In a belt slide, this part carries the idler pulley and is drawn outward to tension the belt. Datum: idler axis (vertical) and the belt's middle height.

- Idler: two 6901 bearings (12 × 24 × 6 mm), outer faces 16.3 mm above and below the datum; flanges 21 mm across between them; supplied as one assembled unit
- Belt: 15 mm wide, wraps the rear and leaves forward
- Guideway: 36.1 mm wide, from 19.25 mm below to 17.85 mm above, corners R7.55; closed 18.5 mm ahead of the axis, cover 30 mm behind it
- Movement from this position: 6 mm back, 4.5 mm forward
- Tension screw: M4, parallel to the way, 3 mm below the datum, entering from behind
- Belt load on the idler: 663 N forward
- The idler must be replaceable and stay upright
- 1,200 a year

Subtracting the movements from the way leaves 24 mm behind the axis and 14 mm ahead. The block is 36 mm wide and 37 mm high, so it has 0.05 mm play a side and cannot lean far.

A 20 mm high throat, open to the front and sides, passes the belt. Behind it 11.7 mm of solid metal holds the M4 thread.

The idler goes in from below as a unit, because its 21 mm flanges pass the 24 mm bearing bore. It stops at a lip under the top face, and a circlip groove below holds it, with 0.2 mm of float. One bore from one side keeps both seats in line.

The belt pulls toward the thin front wall, 2 mm thick. Each bearing brings 332 N, which bends this wall. The wall is twice as thick 6.6 mm to either side, so it is taken as a beam 13.3 mm long and 6 mm high, built in at both ends, with the load in its middle: 332 × 13.3 / 8 = 552 N mm on 6 × 2² / 6 = 4 mm³, or 138 MPa at worst. 6061-T6 yields at 240 MPa, so the wall holds.

It is milled from square 6061-T6 bar and anodised.

CAD program (build123d, mm):

```python
"""Pulley holder. The idler goes in from below with its bearings on, up to the lip, and a circlip holds it. Origin in the middle of the idler."""

from build123d import *

BELT_Z = 33
TEETH_W = 16
RIM_T = 1.2
TENSION_Z = 30
FORK_W = 36
FORK_R = 7.5
FORK_GAP = 20
FORK_BACK, FORK_THROAT, FORK_NOSE = 24, 12.3, 14       # from the idler's axis
FORK_BOTTOM = 19.2
FORK_TOP = 17.8
CLIP_D, CLIP_T, CLIP_GROOVE, IDLER_FLOAT = 25.2, 1.2, 1.3, 0.2      # DIN 472 circlip for a 24 mm bore
UPPER_BEARING = (12, 24, 6)
BOSS_T = 1.1
RELIEF_D = 20
LOWER_TOP = BELT_Z - TEETH_W / 2 - RIM_T - BOSS_T
UPPER_Z = 2 * BELT_Z - LOWER_TOP
UPPER_TOP = UPPER_Z + UPPER_BEARING[2]
IDLER_END = UPPER_TOP - BELT_Z
HANG = (Align.CENTER, Align.CENTER, Align.MAX)


def outline(corners):
    """A face through corners (u, v) or (u, v, radius)."""
    with BuildSketch() as face:
        Polygon(*[c[:2] for c in corners], align=None)
        for u, v, radius in (c for c in corners if len(c) == 3):
            fillet(face.vertices().sort_by_distance((u, v, 0))[0], radius)
    return face.sketch


def both_sides(half):
    return half + [(-c[0], *c[1:]) for c in reversed(half)]


def on_end(x, spots, way=1):
    """Places (y, z) on an end face that looks toward +x or -x."""
    return [Location((x, y, z), (0, 90 * way, 0)) for y, z in spots]


def on_top(z, spots, way=1):
    """Places (x, y) on a face that looks up or down."""
    return [Location((x, y, z), (0 if way > 0 else 180, 0, 0)) for x, y in spots]


def bore(d, depth, lead=0):
    Cylinder(d / 2, depth, align=HANG, mode=Mode.SUBTRACT)
    if lead:
        Cone(d / 2, d / 2 + lead, lead, align=HANG, mode=Mode.SUBTRACT)


def fork_outline(grow=0):
    """The section across the guideway, about the idler's middle."""
    side = FORK_W / 2 + grow
    return Plane.YZ * outline(both_sides([(side, -FORK_BOTTOM - grow, FORK_R + grow), (side, FORK_TOP + grow, FORK_R + grow)]))


with BuildPart() as holder:
    extrude(Pos(-FORK_BACK, 0, 0) * fork_outline(), FORK_BACK + FORK_NOSE, dir=(1, 0, 0))
    with Locations((-FORK_THROAT, 0, 0)):
        Box(FORK_THROAT + FORK_NOSE, FORK_W, FORK_GAP, align=(Align.MIN, Align.CENTER, Align.CENTER), mode=Mode.SUBTRACT)
    with Locations(*on_top(-FORK_BOTTOM, [(0, 0)], -1)):
        bore(UPPER_BEARING[1], FORK_BOTTOM + IDLER_END + IDLER_FLOAT, 0.3)
    with Locations((0, 0, FORK_TOP)):
        bore(RELIEF_D, FORK_TOP)
    with Locations((0, 0, CLIP_GROOVE - CLIP_T - IDLER_END)):
        bore(CLIP_D, CLIP_GROOVE)
    with Locations(*on_end(-FORK_BACK, [(0, TENSION_Z - BELT_Z)], -1)):
        bore(4, FORK_BACK - FORK_THROAT)

result = holder.part
```
